- Centre section of a toy submarine: keeps a vertical thruster's motor, electronics and ballast dry at 1 m depth. 100,000 a year.
- Datum: boat's nose; x aft, z up from the hull's axis. Outside diameter 34.6, from x = 22 to 66.
- Bow and tail: shoulders at x = 20.5 and 67.5; lips 4.5 long, neck 32, bead 32.4 across, 3 from the shoulder. Round each lip a silicone gasket, 34.2 across, 32.5 inside, 1.9 thick, squeezed to 1.5 between shoulder and centre section.
- Thruster at x = 51.8: motor 7 x 14, nose 2.2, face at z = 4.5; seal 2.8 x 1.3; cap seat 3.1, at z = 8.6; propeller 16 across, at z = 12; plug 7.4, at z = -15.
- Inside: cell 18 x 18 x 6; board 30 x 20 x 0.8 at z = 5.8, back edge at x = 42.2; two slugs 10.5 x 16.9 at y = ±6, z = -8.
- Below: socket 6 x 3.8 x 6 at x = 33; trim slug 5 x 8; keel screws 1.7 x 5 at x = 24.4, 63.4.
- Above: deck rim, radius 11.1 round the thruster.

Everything mates here, so I make it one ABS injection moulding: a tube with the duct across it. Two long cores leave fore and aft and meet at the duct. Outside slides form the skin and the duct, and open first, so the mouths can stretch by 0.24 mm a side over the cores' snap grooves.

The wall is 1.1 to 1.3 mm at the mouths and thickens toward the duct, because the cores need 0.7 degrees of draft. Panel lines and hatch marks take up to 0.22 mm off it; the recess for the deck rim, 0.65 mm deep, thins it most, to 0.7 mm at the least, in a strip under 2 mm wide beside the duct. The duct narrows to 16 mm below and widens upward, to leave the propeller nearly 0.5 mm all round.

The motor hangs in a pod, 9.6 mm across, on three fins and a hollow strut whose 3.4 x 3 mm window passes its leads. The pod's bore is loose at 7.15 mm; a 2.24 mm hole centres the motor's nose under the seal.

Ribs serve twice: the cell's shelf braces the board's grooved walls, and the trim well's housing cradles the slugs.

The part in CadQuery (millimetres):

```python
"""Middle hull."""

import math
import cadquery as cq

SIDES = (-1, 1)  # port, starboard
LENGTH = 120
DRAFT = 0.7  # degrees, on cores
SLOPE = math.tan(math.radians(DRAFT))
LEAD_IN = 0.3
ROOT_R = 0.6
GLUE_GAP = 0.05
HULL_R = 17.3
WALL = 1.3
BORE_R = HULL_R - WALL
BOW_END, TAIL_START = 20.5, 67.5
GASKET_GAP = 1.5
MID_FRONT, MID_BACK = BOW_END + GASKET_GAP, TAIL_START - GASKET_GAP
LIP_BORE_R, LIP_LENGTH, LIP_OVERRUN = 14.9, 4.5, 0.15  # the lip snaps home before it meets its stops
BEAD_H = 0.24
BEAD_PLAY = 0.02
NECK_FROM = 2.1
NECK_TO = 2.8
LIP_R = BORE_R + BEAD_H
GROOVE_W, GROOVE_DEEP = 0.5, 0.22
MID_GROOVES, MID_GROOVE_END = (26.5, 38.3, 53.5), 7.2  # x; y at which they end beside the deck
MARK_DEEP = 0.15
MID_HATCHES = ((28.6, 2.6), (35.2, 2.6), (39.8, 1.8), (62.5, 2.6))  # x, length
HATCH_Y, HATCH_W = 8.2, 1.2
SCREW = (1.7, 5, 3.2, 1.4)
PILOT_D = 1.35
TIP_ROOM = 0.5
KEEL_SCREWS, KEEL_SCREW_SEAT = (24.4, 63.4), -18.9
DECK_TOP = 19
DUCT_X, DUCT_OUTER_R = 51.8, 9.6
DUCT_THROAT_Z, DUCT_THROAT_R, DUCT_MOUTH_R = -10.8, 8, 8.6
GRILLE_RIM_R = 11.1
GRILLE_SUNK = 0.65
GRILLE_RIM_Y = 5.2
KEEL_HALF = 5.4
KEEL_BOSS = 4.7  # the solid length round each screw
SOCKET_X = 33
SOCKET = (6, 3.8, 6)
SOCKET_ROOF = -14.2
SOCKET_WAY = (4.6, 2.4)  # through the pocket's roof, for its pins and leads
WELL_FRONT, WELL_HALF, WELL_CEILING, WELL_WALL = KEEL_SCREWS[0] + KEEL_BOSS / 2, 4.2, -14.1, 1.1
SOCKET_COLLAR = (8, 5.8)
KEELSON_HALF, KEELSON_TOP = 2.1, -12.7
BAY_FRONT = BOW_END + LIP_LENGTH + LIP_OVERRUN  # the bay's ribs stop the bow's lip
BAY_BACK, BAY_HALF, BAY_WALL, SHELF_TOP, RIB = 45, 10.45, 1.1, -1.5, 1
BALLAST_D = 10.5
BALLAST_Y = 6
BALLAST_Z = -8
BED_RIB_ANGLE, BED_RIB_H = 58, 5.5  # the rib beside each slug, up from the keel and in from the skin
BAY_STOP = DUCT_X - DUCT_OUTER_R
BOARD = (30, 20, 0.8)
BOARD_Z = 5.8
BOARD_PLAY = 0.32
BOARD_RIB, BOARD_RIB_Y, BOARD_PINCH, BOARD_LEAD = 0.3, 9.7, 0.04, 1.5  # crush ribs in its grooves pinch its back edge, and let the headers rise 0.3 at most
STRUT_WAY = (3.4, 3)
MOTOR_D = 7
MOTOR_NOSE_D = 2.2
NOSE_SEAT_D = MOTOR_NOSE_D + 0.04
GLAND_D, GLAND_ROOM = 2.8, 1.6  # packed with silicone grease
CAP_SEAT_D = 3.1
CAP_SPIGOT = 1.3
CAP_R = 2.4
GLAND_DEEP = GLAND_ROOM + CAP_SPIGOT
DIVE_MOTOR_Z, DIVE_ROOF, DIVE_POD_R, DIVE_POD_BOTTOM = 4.5, 1.2, 4.8, -15
DIVE_POD_TOP = DIVE_MOTOR_Z + DIVE_ROOF + GLAND_DEEP
DIVE_SEAT_D = 7.15
DIVE_MOUTH_D = 7.5
STRUT_W = 5.6
FIN = 1.2
FIN_H = 5.2


def across(x, y=0, z=0):
    """A cross-section of the boat at x, looking forward: its sketch coordinates are y and z."""
    return cq.Workplane("YZ", origin=(x, y, z))


def level(z, x=0, y=0):
    return cq.Workplane("XY", origin=(x, y, z))


def drafted(start, sketch, length, slope=SLOPE):
    """Extrude a sketch from the workplane start; its outlines widen by the slope on the way."""
    body = cq.Workplane()
    for face in sketch:
        outline = face.outerWire()
        end = outline.offset2D(abs(length) * slope, "intersection")[0].moved(cq.Location((0, 0, length)))
        body = body.union(cq.Solid.makeLoft([outline, end]).moved(cq.Location(start.plane)))
    return body


def rounded(length, width):
    return cq.Sketch().rect(length, width).vertices().fillet(LEAD_IN)


def turned(*section):
    """A body of revolution about the duct's axis, from points (radius, z)."""
    return cq.Workplane("XZ", origin=(DUCT_X, 0, 0)).polyline(section).close().revolve(360, (0, 0, 0), (0, 1, 0))


def hull_form(inset=0.0):
    """The boat's round body between bow and tail."""
    return across(BOW_END).circle(HULL_R - inset).extrude(TAIL_START - BOW_END)


def mouth(shoulder, way):
    """x and radius along one end of the middle hull's bore: a bead that lies in the lip's neck, and behind it the groove for the lip's bead."""
    flank = NECK_TO + BEAD_PLAY
    section = ((GASKET_GAP, LIP_R), (NECK_FROM + LIP_OVERRUN, BORE_R), (flank, BORE_R), (flank + BEAD_H, LIP_R), (flank + BEAD_H + 2 * LIP_OVERRUN, LIP_R), (LIP_LENGTH, BORE_R))
    return [(shoulder + way * along, r) for along, r in section]


def gland(*bores):
    """The hollow for a shaft seal, from its mouth at z = 0 down: cap seat, a cone, the seal's room, and the bores (diameter, length) through its floor.
    One core pin forms them all, so the seal is concentric with the bearing that the first bore holds."""
    seat, r, z = CAP_SEAT_D / 2, GLAND_D / 2, -GLAND_DEEP
    lean = CAP_SPIGOT * SLOPE / 2
    section = [(0, 0), (seat + 0.1, 0), (seat + lean, -0.2), (seat - lean, -CAP_SPIGOT), (r + lean, -CAP_SPIGOT - LEAD_IN), (r - lean, z)]
    for d, length in bores:
        r = d / 2
        section += [(r, z), (r, z - length)]
        z -= length
    section = [*section[:-1], (r, z + LEAD_IN), (r + LEAD_IN, z), (0, z)]
    return cq.Workplane("XZ").polyline(section).close().revolve(360, (0, 0, 0), (0, 1, 0))


def hatches(places):
    """Shallow hatch marks (x, y, length, width) on both sides of the hull's top."""
    marks = cq.Workplane()
    for x, y, length, width in places:
        marks = marks.union(level(0).pushPoints([(x, y), (x, -y)]).rect(length, width).extrude(HULL_R))
    return marks.cut(hull_form(MARK_DEEP))


def ring_groove(x, r, width=GROOVE_W, deep=GROOVE_DEEP):
    """A V groove round the x axis, in a surface of radius r."""
    corners = ((-0.2 * width, -deep), (0.2 * width, -deep), (0.8 * width, deep), (-0.8 * width, deep))
    return cq.Workplane("XY").polyline([(x + u, r + v) for u, v in corners]).close().revolve(360, (0, 0, 0), (1, 0, 0))


def bay_ribs():
    """The cell's shelf, the walls with the board's grooves, and under the shelf a web between the ballast slugs."""
    under, over = BOARD_Z - BOARD_PLAY, BOARD_Z + BOARD[2] + BOARD_PLAY
    shelf_bottom = SHELF_TOP - RIB
    wall_top = shelf_bottom + HULL_R
    half = [
        (RIB / 2, BALLAST_Z - LEAD_IN),
        (RIB / 2, shelf_bottom),
        (BAY_HALF + BAY_WALL, shelf_bottom),
        (BAY_HALF + BAY_WALL, wall_top),
        (BAY_HALF, wall_top),
        (BAY_HALF, over + RIB),
        (BAY_HALF - RIB, over + RIB),
        (BAY_HALF - RIB, over),
        (BAY_HALF, over),
        (BAY_HALF, under),
        (BAY_HALF - RIB, under),
        (BAY_HALF - RIB, under - RIB),
        (BAY_HALF, under - RIB),
        (BAY_HALF, SHELF_TOP),
    ]
    outline = cq.Wire.makePolygon([cq.Vector(y, z) for y, z in half + [(-y, z) for y, z in half[::-1]]], close=True)
    roots = cq.selectors.BoxSelector((-BAY_HALF - 0.1, shelf_bottom - 0.1, -1), (BAY_HALF + 0.1, SHELF_TOP + 0.1, 1))
    section = cq.Sketch().face(outline).vertices(roots).fillet(ROOT_R + (DUCT_X - BAY_FRONT) * SLOPE)
    back = across(BAY_BACK, 0, SHELF_TOP - RIB / 2 + HULL_R / 2).rect(2 * BAY_HALF + BAY_WALL, HULL_R).extrude(DUCT_X - BAY_BACK)
    return drafted(across(BAY_FRONT), section, DUCT_X - BAY_FRONT).union(back)


def board_grips():
    """Crush ribs over, under and beside each edge of the board, with a ramp at the front."""
    start, middle = BAY_FRONT + LEAD_IN, BOARD_Z + BOARD[2] / 2
    section = (
        cq.Sketch()
        .push([(side * BOARD_RIB_Y, 0) for side in SIDES])
        .rect(BOARD_RIB, BOARD[2] + 2 * BOARD_PLAY + RIB)
        .reset()
        .push([(side * BAY_HALF, 0) for side in SIDES])
        .rect(BAY_WALL, BOARD_RIB)
        .reset()
    )
    room = [
        across(x, 0, middle).rect(BOARD[1] + 2 * play, BOARD[2] + 2 * play).val()
        for x, play in ((start, BOARD_PLAY + LEAD_IN), *((x, (BAY_STOP - x) * SLOPE - BOARD_PINCH) for x in (start + BOARD_LEAD, BAY_BACK)))
    ]
    return drafted(across(start, 0, middle), section, BAY_BACK - start).cut(cq.Solid.makeLoft(room, True))


def ballast_beds():
    """The housing of the trim well and a rib on each side, which meet the hull square, hollowed to cradle the slugs; these stop against what stays of them."""
    run, seat_r = BAY_STOP - BAY_FRONT, BALLAST_D / 2 + GLUE_GAP
    half, top = WELL_HALF + WELL_WALL, WELL_CEILING + WELL_WALL
    housing = [cq.Vector(side * half * z / top, z) for side, z in ((-1, top), (-1, -HULL_R), (1, -HULL_R), (1, top))]
    section = (
        cq.Sketch()
        .face(cq.Wire.makePolygon(housing, close=True))
        .push([cq.Location((0, 0, 0), (0, 0, 1), side * BED_RIB_ANGLE) * cq.Location((0, BED_RIB_H / 2 - HULL_R, 0)) for side in SIDES])
        .rect(RIB, BED_RIB_H)
        .reset()
    )
    beds = drafted(across(BAY_FRONT), section, DUCT_X - BAY_FRONT)
    for side in SIDES:
        beds = beds.cut(cq.Solid.makeCone(seat_r + run * SLOPE, seat_r, run, cq.Vector(BAY_FRONT, side * BALLAST_Y, BALLAST_Z), cq.Vector(1, 0, 0)))
    return beds


def keelson(start):
    """The rib along the hull's floor, from one mouth to the duct, that a keel screw goes into."""
    section = cq.Sketch().rect(2 * KEELSON_HALF, HULL_R + KEELSON_TOP)
    return drafted(across(start, 0, (KEELSON_TOP - HULL_R) / 2), section, DUCT_X - start)


def duct_insides():
    """What stands in the hull's tube: duct, keelsons, beds, bay and stops."""
    stop = TAIL_START - LIP_LENGTH - LIP_OVERRUN
    insides = level(-HULL_R, DUCT_X).circle(DUCT_OUTER_R).extrude(2 * HULL_R)
    for start in (MID_FRONT + LEAD_IN, MID_BACK - LEAD_IN):
        insides = insides.union(keelson(start))
    insides = insides.union(ballast_beds()).union(bay_ribs()).union(board_grips())
    stops = (  # three ribs stop the tail's lip
        cq.Sketch()
        .push([cq.Location((0, 0, 0), (0, 0, 1), angle) * cq.Location((BORE_R, 0, 0)) for angle in (90, 210, 330)])
        .rect(2 * (BORE_R - LIP_BORE_R), RIB)
        .reset()
    )
    insides = insides.union(drafted(across(stop), stops, DUCT_X - stop))
    return insides.intersect(across(0).circle(BORE_R + WALL / 2).extrude(LENGTH))


def dive_pod():
    """The dive motor's dry pod on three fins and a hollow strut."""
    shoulder, reach = DIVE_MOTOR_Z + DIVE_ROOF, DUCT_MOUTH_R + 0.4
    pod = turned((0, DIVE_POD_BOTTOM), (DIVE_POD_R - 0.1, DIVE_POD_BOTTOM), (DIVE_POD_R, DUCT_THROAT_Z), (DIVE_POD_R - 0.15, shoulder - 0.7),
                 (CAP_R + 0.3, shoulder + 0.7), (CAP_R + 0.1, DIVE_POD_TOP), (0, DIVE_POD_TOP))
    strut = level(DUCT_THROAT_Z, DUCT_X - reach / 2).rect(reach, STRUT_W).extrude(FIN_H / 2, both=True, taper=2)
    pod = pod.union(strut)
    fin = level(DUCT_THROAT_Z, DUCT_X + reach / 2 + 1).rect(reach - 2, FIN).extrude(FIN_H / 2, both=True, taper=2)
    for angle in (-90, 0, 90):
        pod = pod.union(fin.rotate((DUCT_X, 0, 0), (DUCT_X, 0, 1), angle))
    return pod


def pod_bore():
    """The dive motor slips in from below with room all round; its nose, which holds its bearing, centres it under the gland, and there it is glued."""
    return turned((0, DIVE_POD_BOTTOM), (DIVE_MOUTH_D / 2 + 0.2, DIVE_POD_BOTTOM), (DIVE_MOUTH_D / 2, DIVE_POD_BOTTOM + LEAD_IN),
                  (DIVE_SEAT_D / 2, DIVE_MOTOR_Z), (0, DIVE_MOTOR_Z))


def wire_pass():
    """The window from the bay through the strut into the pod, for the dive motor's leads."""
    inner = DUCT_X - MOTOR_D / 2 + 0.6
    return drafted(across(inner, 0, DUCT_THROAT_Z), rounded(*STRUT_WAY), BAY_STOP - 0.5 - inner)


def keelson_holes():
    """From below: the trim well, in its collar the socket's pocket with a way for its leads, and the keel's pilot holes."""
    depth = -HULL_R - 1 - WELL_CEILING
    well = drafted(level(WELL_CEILING, (WELL_FRONT + BAY_STOP) / 2), rounded(BAY_STOP - WELL_FRONT, 2 * WELL_HALF), depth)
    collar = drafted(level(WELL_CEILING, SOCKET_X), rounded(*SOCKET_COLLAR), depth, -SLOPE)
    socket = cq.Sketch().rect(SOCKET[0] + 2 * GLUE_GAP, SOCKET[1] + 2 * GLUE_GAP)
    pocket = drafted(level(SOCKET_ROOF, SOCKET_X), socket, -HULL_R - 1 - SOCKET_ROOF)
    way = drafted(level(KEELSON_TOP + 0.3, SOCKET_X), rounded(*SOCKET_WAY), SOCKET_ROOF - KEELSON_TOP - 0.3)
    tip = KEEL_SCREW_SEAT + SCREW[1] + TIP_ROOM
    pilots = level(tip).pushPoints([(x, 0) for x in KEEL_SCREWS]).circle(PILOT_D / 2).extrude(-(tip + HULL_R + 1))
    return well.cut(collar).union(pocket).union(way).union(pilots)


def grille_rim(inner, spread):
    """The round rim of the top grille on both sides of the deck, outside an inset of the hull."""
    deck = level(0, DUCT_X).box(3 * GRILLE_RIM_R, 2 * (GRILLE_RIM_Y - spread), DECK_TOP, centered=(True, True, False))
    return level(0, DUCT_X).circle(GRILLE_RIM_R + spread).extrude(DECK_TOP).cut(deck).cut(hull_form(inner))


def mid_grooves():
    """The panel lines round the middle hull, which end beside the deck and under the keel's rim."""
    grooves = cq.Workplane()
    for x in MID_GROOVES:
        grooves = grooves.union(ring_groove(x, HULL_R))
    deck = level(0).box(2 * LENGTH, 2 * MID_GROOVE_END, DECK_TOP, centered=(True, True, False))
    keel = level(-DECK_TOP).box(2 * LENGTH, KEEL_HALF + WELL_HALF, DECK_TOP, centered=(True, True, False))
    return grooves.cut(deck).cut(keel)


waist = BORE_R - (DUCT_X - BOW_END - LIP_LENGTH) * SLOPE
hull = (
    cq.Workplane("XY")
    .polyline([(MID_FRONT, HULL_R), (MID_BACK, HULL_R), *mouth(TAIL_START, -1), (DUCT_X, waist), *mouth(BOW_END, 1)[::-1]])
    .close()
    .revolve(360, (0, 0, 0), (1, 0, 0))
    .union(duct_insides())
    .cut(turned((0, -HULL_R - 1), (DUCT_MOUTH_R, -HULL_R - 1), (DUCT_THROAT_R, DUCT_THROAT_Z), (DUCT_MOUTH_R, HULL_R + 1), (0, HULL_R + 1)))
    .union(dive_pod())
    .cut(pod_bore())
    .cut(gland((NOSE_SEAT_D, DIVE_ROOF)).translate((DUCT_X, 0, DIVE_POD_TOP)))
    .cut(wire_pass())
    .cut(keelson_holes())
    .cut(grille_rim(GRILLE_SUNK, 0.2))
    .cut(mid_grooves())
    .cut(hatches([(x, HATCH_Y, length, HATCH_W) for x, length in MID_HATCHES]))
)

result = hull
```
